- 40,000 a year: one in each end housing of a sensing cable, the same piece for pins and sockets.
- It pushes four crimped contacts home together, then keeps them from backing out. Mating pushes back with about 10 N in all.
- Datum: the plane of its front face once home.
- Housing: a round cup, 11.3 mm across at the datum and widening 0.6° a side to the rear; the shallower cup is 8.1 mm deep. Two windows at 90 and 270°, 3 mm wide, run from 5.5 to 7.1 mm behind the datum.
- Wires: four of 1 mm, on a 5.6 mm circle at 0, 90, 180 and 270°. Pins end in 2.0/1.1 mm tubes, sockets in troughs 2.6 mm wide.
- Hot melt is poured in behind it and must not run through to the contacts.
- −20 to 75 °C, V-0.

Two snap arms settle the material: unfilled V-0 nylon 6, moulded with a straight pull. The arms taper by 2° a side for release.

The disc is 11.1 mm across and 1.5 mm thick, 0.1 mm a side inside the cup. Its four 1.1 mm holes pass the wires but not the contacts, and leave only 0.66 mm² open round the wires.

The arms reach 7 mm behind the face, 3 mm wide and 1.0 mm thick at the root, and about 0.9 mm thick just ahead of the barbs. Each barb has a ramp in front and a square heel behind. It reaches 6.05 mm radius where the cup's wall is at 5.72 mm, so it holds by 0.33 mm. Bending an arm that far over its 5.4 mm length strains it by about 2%.

A flat on the rim keeps the moulding gate's stub off the cup's wall.

The model, in FreeCAD:

```python
"""Retainer."""

import FreeCAD as App
import Part
from FreeCAD import Vector
from math import radians, tan

WIRE_D = 1
WIRES = {0: "black", 90: "red", 180: "black", 270: "yellow"}  # by the angle of their pins
CONTACT_R = 2.8
FIT = 0.1
SLACK = 0.05
ROUND = 0.2
CUP_D = 11.3
RETAINER_D, RETAINER_T, RETAINER_L = CUP_D - 2 * FIT, 1.5, 7
ARM_W, ARM_T, BARB_H, BARB_L = 3, 0.8, 0.5, 1.6
RETAINER_GATE = RETAINER_D / 2 - 0.5  # a flat on the rim keeps the gate's stub off the cup's wall

r = RETAINER_D / 2

# The barbed arms: a ring, cut down to a tapering strip across the disc
points = [
    Vector(r - ARM_T - ROUND, 0, -RETAINER_T),
    Vector(r, 0, -RETAINER_T),
    Vector(r + FIT, 0, BARB_L - RETAINER_L),
    Vector(r + BARB_H, 0, ROUND - RETAINER_L),
    Vector(r + BARB_H, 0, -RETAINER_L),
    Vector(r + FIT - ARM_T, 0, -RETAINER_L),
]
ring = Part.Face(Part.makePolygon(points + points[:1])).revolve(Vector(0, 0, 0), Vector(0, 0, 1), 360)
tip_w = ARM_W - 2 * RETAINER_L * tan(radians(2))
points = [
    Vector(-ARM_W / 2, -RETAINER_D, -RETAINER_T),
    Vector(ARM_W / 2, -RETAINER_D, -RETAINER_T),
    Vector(tip_w / 2, -RETAINER_D, -RETAINER_T - RETAINER_L),
    Vector(-tip_w / 2, -RETAINER_D, -RETAINER_T - RETAINER_L),
]
strip = Part.Face(Part.makePolygon(points + points[:1])).extrude(Vector(0, 2 * RETAINER_D, 0))
arms = ring.common(strip)

# The disc, with a hole for each wire
disc = Part.makeCylinder(r, RETAINER_T, Vector(0, 0, -RETAINER_T))
disc = disc.makeChamfer(ROUND, [e for e in disc.Edges if e.BoundBox.ZMin > -ROUND])
hole = Part.makeCylinder(WIRE_D / 2 + SLACK, 3 * RETAINER_T, Vector(CONTACT_R, 0, -2 * RETAINER_T))
for angle in WIRES:
    disc = disc.cut(hole.rotated(Vector(0, 0, 0), Vector(0, 0, 1), angle))

gate = Part.makeBox(RETAINER_D, 2 * RETAINER_D, 2 * RETAINER_D, Vector(RETAINER_GATE, -RETAINER_D, -RETAINER_D))

result = disc.fuse(arms).cut(gate).removeSplitter()
Part.show(result)
```
